In a swivel joint the bearing balls are fed in through a radial hole, which then has to be closed. The hole is 7 mm in diameter. It starts at a flat seat 65 mm from the swivel's axis, in a recess 13.5 mm across, and its first 7 mm are tapped M8 x 1. It opens into the ball race, whose floor lies 42.94 mm from the axis at that point; the balls pass at 42.78 mm. The race is cut back here, so the balls don't press on whatever fills the hole, but they mustn't drop into it or catch on it. There is grease inside and weather outside, and a mechanic must be able to open the hole with a simple tool. We need 600 a year.

Nothing loads this piece, so its length matters more than its strength. From the seat to the race floor is 65 - 42.94 = 22.06 mm, and the plug reaches exactly that far. Its tip is flush with the floor and about 0.16 mm clear of the balls. The usual ±0.2 mm on a turned length could use up that gap, so the length under the head is held to 22.06 ±0.05 mm, and the seat must lie 65 ±0.05 mm from the axis. At worst that leaves 0.06 mm.

The thread ends 5.5 mm below the head. A plain 6.7 mm pilot fills the rest of the 7 mm hole, so no thread runs near the balls. A relief 1.5 mm long under the head lets the plug screw down to its seat. The head, 13 mm across and 3 mm high, sets the depth, so the fitter can't drive the tip into the race. A slot 2 mm wide and 1.5 mm deep takes a screwdriver. The plug goes in with thread sealant, which keeps the grease in and the weather out and stops it working loose; the grade must be one that a screwdriver can break free.

It is turned from 304 bar, which needs no coating outdoors, and the slot is milled.

The model, in CadQuery:

```python
"""Long ball plug. z runs along it, away from the swivel's axis; z = 0 is the seat under the head, 65 mm from that axis."""

import cadquery as cq

PLUG_THREAD, PLUG_HEAD_D, PLUG_HEAD_H, PLUG_SEAT = 8, 13, 3, 65
PLUG_SLOT, PLUG_SLOT_DEPTH = 2, 1.5
RACE_R, RACE_SHIFT = 3.25, 0.06  # each groove's centre lies beyond the balls' circle, so that they bear at 37 degrees
BALL_HOLE = 7
PLUG_THREAD_L = 5.5
RACE_RELIEF = 0.15
INNER_LAND, LAND_PLAY = 79, 0.4
PLUG_RELIEF_D, PLUG_RELIEF_L = 6.6, 1.5

# A plain pilot fills the loading hole down to the floor of the race.
tip = (INNER_LAND + LAND_PLAY / 2) / 2 - RACE_SHIFT + RACE_R + RACE_RELIEF - PLUG_SEAT
pilot = BALL_HOLE - 0.3

plug = (
    cq.Workplane("XZ")
    .moveTo(0, tip)
    .lineTo(pilot / 2 - 0.3, tip)
    .lineTo(pilot / 2, tip + 0.3)
    .lineTo(pilot / 2, -PLUG_THREAD_L - (PLUG_THREAD - pilot) / 2)
    .lineTo(PLUG_THREAD / 2, -PLUG_THREAD_L)
    .lineTo(PLUG_THREAD / 2, -PLUG_RELIEF_L)
    .lineTo(PLUG_RELIEF_D / 2, -PLUG_RELIEF_L)
    .lineTo(PLUG_RELIEF_D / 2, 0)
    .lineTo(PLUG_HEAD_D / 2, 0)
    .lineTo(PLUG_HEAD_D / 2, PLUG_HEAD_H - 1)
    .tangentArcPoint((-1, 1))
    .lineTo(0, PLUG_HEAD_H)
    .close()
    .revolve(360, (0, 0), (0, 1))
)

slot = (
    cq.Workplane("XY", origin=(0, 0, PLUG_HEAD_H - PLUG_SLOT_DEPTH))
    .box(PLUG_HEAD_D + 2, PLUG_SLOT, PLUG_SLOT_DEPTH, centered=(True, True, False))
)

result = plug.cut(slot)
```
